This is the side wall of a small round gauge, slid on from the front over finished works. Heights are from the gauge's rear face.

- Back plate: a 27.8 mm rim up to 1.2, then a 25.54 mm spigot up to 1.6. The wall is joined to it for good.
- Inside, the works reach 12.5 mm radius.
- Window stack: a spacer ring 26.14 mm across sits from 15.6 to 17.4, then a 25.3 mm glass with an O-ring wedged round its front edge.
- Bezel: thin sheet, 27.4 mm inside. Its lip must land at 19.7 and set the O-ring's squeeze. Its rear edge, at 16.8, is rolled inward to 26.9 mm and must hold.

A hand may push 150 N sideways at the front. The surface is wiped in a cleanroom. Yearly number: 3,000.

A plain tube in 304 suits cleanroom wiping and can be welded to the back plate. It is turned from tube stock and polished.

It runs from 1.2 to 19.7 mm, so its front edge is the stop for the bezel's lip. The outside is 27.3 mm. The 25.6 mm bore slips over the spigot and clears the works by 0.3 mm. At 15.6 mm it opens to 26.2 mm; the ledge carries the spacer, and the wider bore forms the O-ring's outer wall.

The wall is 0.85 mm thick, and 0.55 round the window. At the rear weld the side load bends it by 150 x 18.5 N·mm, only about 6 MPa.

A groove 0.2 mm deep takes the bezel's rolled edge, with a slope in front to match. It leaves 0.35 mm of wall, the thinnest place, but the spacer stands just behind it and supports it during rolling.

CAD program (build123d, mm):

```python
"""Case."""

from build123d import *

BREAK = 0.2
LENGTH, CASE_D = 20, 27.3
BEZEL_D = 28
BEZEL_L = 3.2
BEZEL_T, ROLL_L, GROOVE_D = 0.3, 0.8, 26.9  # the bezel's edge is rolled into a groove in the case
RIM_T = 1.2
CASE_BORE, SEAT_D = 25.6, 26.2
BEZEL_BORE, LIP_Z = BEZEL_D - 2 * BEZEL_T, LENGTH - BEZEL_T
EDGE_Z = LENGTH - BEZEL_L
GROOVE = [(CASE_D, EDGE_Z + ROLL_L * (CASE_D - GROOVE_D) / (BEZEL_BORE - GROOVE_D)), (GROOVE_D, EDGE_Z), (GROOVE_D, EDGE_Z - BREAK), (CASE_D, EDGE_Z - 2 * BREAK)]
SPACER_L = 1.8
WINDOW_T = 1.5
WINDOW_GAP = 0.8
WINDOW_Z = LIP_Z - WINDOW_GAP - WINDOW_T
SPACER_Z = WINDOW_Z - SPACER_L

with BuildPart() as case:
    with BuildSketch(Plane.XZ) as wall:
        Polygon((CASE_BORE / 2, RIM_T), (CASE_D / 2, RIM_T), *((d / 2, z) for d, z in reversed(GROOVE)), (CASE_D / 2, LIP_Z),
                (SEAT_D / 2, LIP_Z), (SEAT_D / 2, SPACER_Z), (CASE_BORE / 2, SPACER_Z), align=None)
        chamfer([wall.vertices().group_by(Axis.Y)[end].sort_by(Axis.X)[-1] for end in (0, -1)], BREAK)
    revolve(axis=Axis.Z)

result = case.part
```
